This shelf rides up and down with a filling lance, carries the valve's air cylinder on top and has the lance hung below. From the lance's axis, the cylinder has a 35 mm collar and four M6 threads 38 mm square under a body 54 mm square; the lance hangs on four 12 mm posts, threaded M6, at 34 mm left and right and 18 fore and aft. An upright slide plate 10 thick, whose far face is 88 mm to the right, is welded beneath and takes 235 N of weight; a web 6 thick, 38 to 44 mm in front, is welded into the corner under the shelf and runs 75 mm left from the slide plate; a cable chain stands 27 right and 78 behind with a 22 mm bush for tubes, and two M5 screws 30 mm left of it, 20 apart. The cylinder presses the shelf against the posts with 1.1 kN, and fixed parts of the mast begin 98 mm to the right. Forty a year.

One flat plate can carry everything, because cylinder, lance and chain all stand upright on it. It reaches 48 mm to the left, round the posts, and 48 to the front, over the web, 104 back to hold the chain's foot, and 88 to the right. It ends flush with the slide plate, 10 mm clear of the mast.

The valve's force stays local. It goes from the cylinder's screws to posts only 15 mm farther out, which bends each side with about 8 N m. The weight on its 83 mm lever adds 20 N m at the slide plate. At 10 mm thick both are small, about 12 MPa for the second even without the web.

The collar sits in a 35.5 mm hole, which places the cylinder on the shelf to within 0.25 mm, but the posts' holes let the lance shift another 0.3 mm. The posts' screws are tightened only once the cylinder's rod is coupled and runs freely, so that it lines up the rest. The cylinder's screws come from below and the posts' from above, with 6.6 mm holes for all eight. The tubes' bush gets a 22.5 mm hole.

The plate is laser-cut 304, with the small holes drilled after welding.

The model, in CadQuery:

```python
"""Lance shelf."""

import cadquery as cq

CLEAR = {3: 3.4, 4: 4.5, 5: 5.5, 6: 6.6, 8: 9, 10: 11, 12: 13.5}  # clearance holes, ISO 273


def grid(dx, dy, x=0, y=0):
    """The four corners of a hole pattern."""
    return [(x + i * dx / 2, y + j * dy / 2) for i in (-1, 1) for j in (-1, 1)]


COLUMN_X = 90
GUIDE_H = 30
SEAT_STOCK = 3
ARM_W = 60
ARM_LEFT = COLUMN_X - ARM_W / 2
ARM_STRIP_T = 5
SIDE_SEAT = ARM_LEFT - ARM_STRIP_T
SADDLE_T = 15
SADDLE_PAD = SADDLE_T - SEAT_STOCK
SADDLE_X = SIDE_SEAT - GUIDE_H - SADDLE_PAD
MAST_W = 100
MAST_X = SADDLE_X - MAST_W / 2
MAST_LEFT = MAST_X - MAST_W / 2
DIVE_CHAIN = (40, 24, 30, 55)
DIVE_CHAIN_X = -178
DIVE_CHAIN_Y = -272
CHAIN_SCREW = 18
CHAIN_BUSH = 22
LANCE_X, LANCE_Y = -205, -350
SLIDE_X = MAST_LEFT - GUIDE_H
SHELF_T = 10
SHELF_HALF = 48
SHELF_REAR = 104
YOKE_POSTS = grid(68, 36)
VALVE_CYLINDER_SCREWS = grid(38, 38)
COLLAR_D = 35

DIVE_CHAIN_SCREWS = [(DIVE_CHAIN[1] / 2 + CHAIN_SCREW, y) for y in (-10, 10)]

chain = DIVE_CHAIN_X - LANCE_X, DIVE_CHAIN_Y - LANCE_Y
shelf = (
    cq.Workplane("XY")
    .box(SLIDE_X - LANCE_X + SHELF_HALF, SHELF_REAR + SHELF_HALF, SHELF_T, centered=False)
    .translate((-SHELF_HALF, -SHELF_HALF, 0))
    .edges("|Z")
    .fillet(4)
    .faces(">Z")
    .workplane(origin=(0, 0, 0))
    .pushPoints([(0, 0)])
    .hole(COLLAR_D + 0.5)
    .pushPoints(VALVE_CYLINDER_SCREWS + YOKE_POSTS)
    .hole(CLEAR[6])
    .pushPoints([chain])
    .hole(CHAIN_BUSH + 0.5)
    .pushPoints([(chain[0] - x, chain[1] + y) for x, y in DIVE_CHAIN_SCREWS])
    .hole(5)
)

result = shelf
```
